Design the soft inner hand that gives a body-powered prosthetic hand its shape and carries a size 7 3/4 right glove, about 195 mm round the knuckles. Keep it under 185 mm long.

Datum: centre of the wrist face; x to the little finger, y to the palm, z to the fingertips.

- Base: 47 mm diameter up to z 5.5, then a 49.6 mm rim from z 6.2 to 8.
- Clamping ring: bore 54.4 mm, z 3 to 10.2, with inward ribs 0.7 mm deep at z 4.5 and 0.5 mm at z 7.2.
- Fingertip caps, 11 mm diameter: centres (-19.2, 28, 144.5) and (0.2, 29, 145.5). Thumb pad, 12.6 mm wide and 14 mm deep: (-10, 74.5, 111).
- Cable sleeve: neck 8.6 × 21 mm, foot at (-2.1, 25.3, 13), leaning 10° to the palm.

Fingers and thumb each swing 39°, thousands of times, and the skin must take little of the springs' force. It goes on over the finished works. We need 1,500 a year.

The skin must stretch over the works, flex with little force and still grip. I injection-mould it in one piece from TPE of 55 to 65 Shore A, round a mandrel, so that no bonded seam crosses the web. The cuff narrows to 46.4 mm inside while palm and thumb root together are about 240 mm round inside, so it must stretch by at least 65% to leave the mandrel. The soft grade allows that.

The wall is 2.5 mm on the digits, which grip, and about 2 mm over palm and thumb root, which bend. Between the fingers the inner surface is dropped 5.5 mm below the notch, so that the wall doesn't thin out there.

The cuff is 0.3 mm a side smaller than the base, with a bead under the rim. Its outer grooves are 0.3 mm shallower than the ring's ribs, so the ring squeezes it. The lip below stands clear of the base and gives way as the ring passes. A plain slot fits the sleeve's neck.

CAD program (CadQuery, mm):

```python
"""Shell. The inner hand."""

import math
import cadquery as cq

WALL, PALM_WALLS, BALL_WALLS = 2.5, (2.3, 2.2, 2, 2, 2), (2, 2, 2.2)  # one for each loop below
CROTCH_FLOOR = 5.5  # the wall below the notch between two fingers
INDEX_ROWS = [(-22, 18.5, -17, 99, 7, 97), (-21.5, 19.5, -14, 108, 9, 104.5), (-21.5, 21, -11, 117.5, 10.5, 112),
              (-21.5, 21, -9, 124, 11.5, 115.5), (-21.5, 21, -4, 130, 13.5, 118), (-21.5, 20, 4, 138, 19, 125.5),
              (-21, 19, 10.5, 143, 21, 130), (-20, 19, 19, 148, 29, 135.5), (-19.5, 17.5, 28, 153.5, 36.5, 142),
              (-19.5, 10, 33, 155, 37, 149)]
MIDDLE_ROWS = [(-1.5, 18.5, -23.5, 101, 0.5, 98.5), (-1, 18.5, -20.5, 110, 0, 106), (-0.5, 19, -15.5, 121.5, 4.5, 117),
               (-0.5, 19.5, -11.5, 129.5, 9, 122.5), (-0.5, 19.5, -6, 135, 13, 126), (-0.5, 18.5, 3.5, 142.5, 17.5, 130),
               (0, 18, 11, 146.5, 22, 132.5), (0, 18.5, 19.5, 151, 30, 136), (0, 17, 28.5, 155.5, 36.5, 142),
               (0, 9.5, 34, 156, 37.5, 149.5)]
RING_ROWS = [(18.5, 17.5, -20.5, 99, 1.5, 97.5), (19, 18, -18, 107.5, -2, 102.5), (19.5, 18, -15, 118, 1.5, 113),
             (19.5, 18.5, -12.5, 125.5, 3.5, 118.5), (20, 19, -8, 131, 6, 123), (19.5, 18, 0, 139.5, 10.5, 129),
             (19, 18, 7.5, 145.5, 17, 134), (18, 17.5, 15.5, 151, 24.5, 139), (18, 15, 24, 155, 31, 145),
             (18, 8, 28.5, 155.5, 31.5, 150.5)]
LITTLE_ROWS = [(37.5, 16.5, -13, 91, 4, 91), (38, 15, -12, 95, 3, 93), (37.5, 15, -11, 102, 3.5, 100),
               (37.5, 16, -11, 107.5, 5, 104), (37.5, 17, -8.5, 113, 6.5, 107.5), (37, 16.5, -3, 121, 9.5, 113.5),
               (36.5, 16, 3, 130, 13.5, 121), (36, 15.5, 9.5, 136.5, 19.5, 127.5), (35, 13.5, 16.5, 142, 24.5, 134),
               (35, 8.5, 20.5, 143, 24.5, 139)]
THUMB_ROWS = [(-14, 23, 66, 73.5, 48.5, 89), (-12.5, 22, 75.5, 88.5, 55, 98), (-11, 22, 82, 101, 59, 107),
              (-10, 21.5, 84, 109.5, 63.5, 113.5), (-10, 19.5, 87.5, 116.5, 69.5, 120), (-10, 10, 88.5, 122.5, 78.5, 124)]
PALM_ROWS = [
    [(-29, -7, 29), (-27, -13, 29), (-25, -17, 30), (-21, -21, 30), (-14, -25, 31), (-6, -27, 31), (3, -28, 31),
     (11, -27, 30), (16, -25, 30), (21, -22, 30), (26, -17, 30), (29, -11, 30), (31, -4, 29), (32, 3, 30),
     (31, 11, 30), (27, 17, 31), (20, 22, 32), (12, 28, 34), (4, 33, 34), (-3, 33, 32), (-7, 32, 29),
     (-9, 30, 25), (-16, 27, 25), (-23, 21, 27), (-28, 13, 28), (-30, 3, 29)],
    [(-31, -11, 42), (-28, -17, 42), (-24, -21, 43), (-18, -24, 42), (-9, -27, 43), (-2, -28, 44), (6, -28, 44),
     (15, -26, 43), (22, -23, 42), (27, -19, 41), (31, -15, 42), (33, -10, 42), (33, -3, 42), (33, 4, 42),
     (32, 11, 42), (27, 17, 43), (20, 22, 45), (13, 27, 45), (8, 32, 43), (4, 35, 41), (0, 36, 39),
     (-7, 33, 31), (-17, 31, 32), (-28, 25, 38), (-32, 12, 39), (-33, 0, 41)],
    [(-33, -14, 57), (-27, -21, 57), (-22, -24, 56), (-16, -26, 56), (-6, -28, 57), (1, -29, 57), (8, -28, 57),
     (17, -26, 56), (26, -23, 54), (32, -19, 54), (35, -15, 54), (37, -10, 55), (37, -4, 54), (36, 3, 54),
     (33, 9, 54), (28, 14, 56), (23, 18, 57), (18, 22, 57), (16, 27, 56), (13, 31, 55), (11, 35, 55),
     (-9, 32, 55), (-21, 32, 54), (-33, 22, 52), (-34, 9, 52), (-35, -3, 55)],
    [(-32, -19, 73), (-25, -26, 73), (-17, -27, 71), (-12, -27, 69), (-3, -31, 70), (4, -29, 70), (10, -28, 70),
     (18, -27, 69), (28, -23, 67), (34, -19, 67), (38, -15, 67), (41, -10, 67), (41, -4, 67), (39, 2, 68),
     (35, 7, 68), (31, 10, 69), (26, 13, 70), (22, 16, 71), (20, 20, 72), (17, 24, 72), (14, 29, 73),
     (-6, 34, 71), (-18, 32, 68), (-30, 17, 65), (-31, 6, 66), (-36, -6, 70)],
    [(-29, -17, 87), (-22, -24, 87), (-15, -23, 85), (-11, -25, 84), (-2, -32, 85), (5, -29, 84), (10, -26, 84),
     (18, -28, 84), (27, -23, 82), (35, -21, 81), (40, -17, 80), (45, -11, 79), (46, -4, 79), (43, 3, 80),
     (38, 7, 82), (33, 9, 85), (28, 10, 84), (22, 11, 84), (15, 12, 86), (11, 12, 87), (6, 15, 86),
     (-5, 13, 91), (-15, 13, 89), (-22, 10, 81), (-31, 2, 82), (-35, -6, 85)]]
BALL_ROWS = [
    [(-25, 28, 76), (-16, 26, 83), (-5, 25, 84), (5, 28, 80), (12, 36, 71), (10, 40, 57),
     (1, 38, 44), (-6, 36, 37), (-17, 38, 40), (-24, 38, 44), (-30, 39, 52), (-31, 34, 64)],
    [(-27, 41, 75), (-19, 36, 81), (-8, 35, 84), (1, 37, 79), (7, 43, 72), (6, 46, 62),
     (-2, 45, 52), (-12, 46, 47), (-21, 48, 48), (-26, 49, 52), (-28, 50, 58), (-29, 47, 66)],
    [(-25, 46, 80), (-19, 43, 84), (-11, 42, 85), (-4, 45, 83), (0, 49, 77), (1, 53, 70),
     (-3, 57, 63), (-12, 60, 59), (-20, 59, 58), (-24, 58, 63), (-26, 56, 68), (-27, 51, 74)]]
THUMB_WINDOW = (5, 8, 20, 23)  # loops and points of the palm between which the thumb grows
CUFF_D, CUFF_H = 57, 10.5
WRIST_ROWS = [(52.5, CUFF_H - 1), (55.5, CUFF_H), (57.5, CUFF_H + 1), (CUFF_D, 18)]  # diameter, height; the skin rolls in above the ring
WRIST_ROOM_ROWS = [(49.5, CUFF_H - 2), (50.5, CUFF_H), (52, CUFF_H + 2), (52.5, 18)]
LIP_D, LIP_H, LIP_R = 56.4, 3, 0.9
RING_WALL = 1.3
RIBS = [(4.5, 0.7), (7.2, 0.5)]  # height and depth of the ring's two ribs
RIB_FOOT = 1.6
RIB_CREST = 0.8
RIB_BITE = 0.3
EXIT_AT, EXIT_LEAN, EXIT_W, EXIT_L = cq.Vector(25.3, 13), 10, 8.6, 21  # the cable leaves by a slot that leans with the palm: y, z of its foot
PLAY = 0.25
LINK_T = 3.04
LEVER_T = 4.76
BUSH_FLANGE_T = 1
BASE_D, BASE_H, BASE_EDGE = 49.6, 8.5, 0.5
FOOT_D, FOOT_H, FLANK_H = 47, 5.5, 0.7  # the step under the rim, which takes the cuff's bead
CUFF_GRIP, BEAD_LOW, CUFF_MOUTH_D = 0.3, 3.3, 50  # the cuff is moulded CUFF_GRIP a side smaller than the base
FRAME_X = -9.5
FRAME_GAP = 24
INNER_X0 = FRAME_X - FRAME_GAP / 2
INDEX_X = INNER_X0 + BUSH_FLANGE_T + PLAY
THUMB_LINK_X = INDEX_X + LEVER_T + PLAY
ROD_X = THUMB_LINK_X + LINK_T + PLAY
CRANK_X = ROD_X + LINK_T + PLAY  # and the cable lever
CRANK_LINK_X = CRANK_X + LEVER_T + PLAY  # and the cable's eye
CABLE_X = CRANK_LINK_X + LINK_T / 2


def polar(radius, angle):
    return cq.Vector(radius * math.cos(math.radians(angle)), radius * math.sin(math.radians(angle)))


def oval(row, count):
    """The loop round one section of a digit."""
    x, width, y0, z0, y1, z1 = row
    full = 1.5 / (2 + math.cos(math.tau / count))
    ways = [polar(full, 225 + 360 * k / count) for k in range(count)]
    return [cq.Vector(x + width * w.x, (y0 + y1) / 2 + (y1 - y0) * w.y, (z0 + z1) / 2 + (z1 - z0) * w.y) for w in ways]


def wrist_loops(rows):
    count = len(PALM_ROWS[0])
    return [[polar(1.5 * d / (2 + math.cos(math.tau / count)), 180 + 360 * k / count) + cq.Vector(0, 0, z) for k in range(count)] for d, z in rows]


def mean(points):
    points = list(points)
    return sum(points, cq.Vector()) * (1 / len(points))


def hand_net():
    """Wrist and palm; four fingers on top of it, with a web between each two; the thumb, which grows from a window in the palm.
    Gives the points, the quads, the wall at each point, and the points in the notches between the fingers."""
    points, quads, walls, notches = [], [], [], []

    def loop(row, wall=WALL):
        points.extend(map(cq.Vector, row))
        walls.extend([wall] * len(row))
        return list(range(len(points) - len(row), len(points)))

    def band(a, b, window=()):
        quads.extend((a[k - 1], a[k], b[k], b[k - 1]) for k in range(len(a)) if k not in window)

    def digit(loops):
        for a, b in zip(loops, loops[1:]):
            band(a, b)
        before, last = (mean(points[i] for i in row) for row in loops[-2:])
        tip, = loop([last + (last - before).normalized()])
        quads.extend((b[k - 1], b[k], b[k + 1], tip) for k in range(0, len(b), 2))

    palm = [*map(loop, wrist_loops(WRIST_ROWS)), *map(loop, PALM_ROWS, PALM_WALLS)]
    fingers = [[loop(oval(row, 8)) for row in rows] for rows in (INDEX_ROWS, MIDDLE_ROWS, RING_ROWS, LITTLE_ROWS)]
    roots = [finger[0] for finger in fingers]
    palm.append([i for r in roots for i in r[:3]] + [roots[-1][3]] + [i for r in roots[::-1] for i in r[4:7]] + [roots[0][7]])
    low, high, left, right = THUMB_WINDOW
    for k, (a, b) in enumerate(zip(palm, palm[1:])):
        band(a, b, range(left + 1, right + 1) if low <= k < high else ())
    for a, b in zip(roots, roots[1:]):
        quads.extend([(a[2], b[0], b[7], a[3]), (a[3], b[7], b[6], a[4])])
        notches.append((a[3], b[7]))
    for finger in fingers:
        digit(finger)
    window = palm[high][right:left:-1] + [row[left] for row in palm[high:low:-1]] + palm[low][left:right] + [row[right] for row in palm[low:high]]
    digit([window, *map(loop, BALL_ROWS, BALL_WALLS), *(loop(oval((*row[:2], *row[4:], *row[2:4]), len(window))) for row in THUMB_ROWS)])
    return points, quads, walls, notches


def smoothed(points, quads):
    """The Bezier poles of the smooth surface: at each point of the net (with its normal), along each edge, and inside each corner."""
    corner = {(q[k], q[k - 3]): (q[k - 2], q[k - 1]) for q in quads for k in range(4)}
    at, normal, along, inside = {}, {}, {}, {}
    for a, first in {a: b for a, b in corner if a >= len(PALM_ROWS[0])}.items():
        fan = [first]
        while corner[a, fan[-1]][1] != first:
            fan.append(corner[a, fan[-1]][1])
        n = len(fan)
        near = [(points[a] * n + (points[b] + points[corner[a, b][1]]) * 2 + points[corner[a, b][0]]) * (1 / (n + 5)) for b in fan]
        if n > 4:
            near = [mean(p * (1 + 2 * math.cos(math.tau * (i - j) / n)) for j, p in enumerate(near)) for i in range(n)]
        at[a], normal[a] = mean(near), mean(near[k - 1].cross(near[k]) for k in range(n)).normalized()
        for k, b in enumerate(fan):
            inside[a, b], along[a, b] = near[k], (near[k] + near[k - 1]) * 0.5
    return at, normal, along, inside


def bezier_face(poles):
    """The face of a bicubic Bezier surface, from its four rows of four poles."""
    face = cq.Face.makeRuledSurface(cq.Edge.makeBezier(poles[0]), cq.Edge.makeBezier(poles[-1]))
    surface = face._geomAdaptor()
    surface.IncreaseDegree(3, 3)
    for i, row in enumerate(poles, 1):
        for j, pole in enumerate(row, 1):
            surface.SetPole(i, j, pole.toPnt())
    return face.trim(surface.UKnot(1), surface.UKnot(2), surface.VKnot(1), surface.VKnot(2))


def hand_skin(inside=False):
    """The faces of the hand above the cuff, and their rim; or those of the room inside."""
    points, quads, walls, notches = hand_net()
    count = len(PALM_ROWS[0])
    if inside:
        at, normal, *_ = smoothed(points, quads)
        wrist = [p for row in wrist_loops(WRIST_ROOM_ROWS) for p in row]
        inward = {k: normal[k] * -walls[k] for k in at if k >= len(wrist)}
        inward.update({k: cq.Vector(side * WALL, 0, -CROTCH_FLOOR) for notch in notches for k, side in zip(notch, (-1, 1))})
        points = wrist + [p + inward.get(k, cq.Vector()) for k, p in enumerate(points)][len(wrist):]
        now = smoothed(points, quads)[0]
        for k in inward:
            points[k] += at[k] + inward[k] - now[k]
    at, _, e, m = smoothed(points, quads)
    faces = [bezier_face([[at[a], e[a, d], e[d, a], at[d]], [e[a, b], m[a, b], m[d, a], e[d, c]],
                          [e[b, a], m[b, c], m[c, d], e[c, d]], [at[b], e[b, c], e[c, b], at[c]]]) for a, b, c, d in quads[count:]]
    rim = [cq.Edge.makeBezier([at[a], e[a, b], e[b, a], at[b]]) for a, b, _, _ in quads[count:2 * count]]
    return faces, cq.Wire.assembleEdges(rim)


def ribbed(radius, less=0):
    """The two ribs on a face of that radius, from the top down."""
    return [point for z, depth in RIBS[::-1] for point in ((radius, z + RIB_FOOT / 2), (radius - depth + less, z + RIB_CREST / 2),
                                                           (radius - depth + less, z - RIB_CREST / 2), (radius, z - RIB_FOOT / 2))]


def cuff_seat(less=0):
    """The step from the foot of the base to its rim, from the bottom up."""
    return [(FOOT_D / 2 - less, FOOT_H), (BASE_D / 2 - less, FOOT_H + FLANK_H), (BASE_D / 2 - less, BASE_H - BASE_EDGE)]


def cuff_inside():
    """The cuff's inner line from the bottom up. The lip stands clear of the foot, so that it gives way as the ring goes over it."""
    return [(BASE_D / 2, 0), (BASE_D / 2, BEAD_LOW - 1), (FOOT_D / 2 - CUFF_GRIP, BEAD_LOW), *cuff_seat(CUFF_GRIP), (CUFF_MOUTH_D / 2, CUFF_H)]


def exit_plane():
    """At the foot of the cable's slot, facing out of the palm, with x along the slot."""
    along, out = polar(1, 90 - EXIT_LEAN), polar(1, -EXIT_LEAN)
    return cq.Plane(origin=(CABLE_X, EXIT_AT.x, EXIT_AT.y), xDir=(0, along.x, along.y), normal=(0, out.x, out.y))


(outside, outer_rim), (inside, inner_rim) = hand_skin(), hand_skin(inside=True)
hand = cq.Solid.makeSolid(cq.Shell.makeShell(outside + inside + [cq.Face.makeFromWires(outer_rim, [inner_rim])]))

# the cuff: the lip, the inner line, and the ring's recess with its two grooves
floor = CUFF_D / 2 - RING_WALL
cuff = (
    cq.Workplane("XZ")
    .moveTo(floor, LIP_H)
    .lineTo(LIP_D / 2 - LIP_R, LIP_H)
    .tangentArcPoint((LIP_R, -LIP_R))
    .lineTo(LIP_D / 2, LIP_R)
    .tangentArcPoint((-LIP_R, -LIP_R))
    .polyline([*cuff_inside(), (floor, CUFF_H), *ribbed(floor, RIB_BITE)], includeCurrent=True)
    .close()
    .revolve(360, (0, 0, 0), (0, 1, 0))
)

exit_slot = (
    cq.Workplane(exit_plane())
    .workplane(offset=-WALL)
    .center(EXIT_L / 2, 0)
    .slot2D(EXIT_L, EXIT_W)
    .extrude(3 * WALL)
)

result = cuff.union(cq.Workplane(obj=hand)).cut(exit_slot)
```
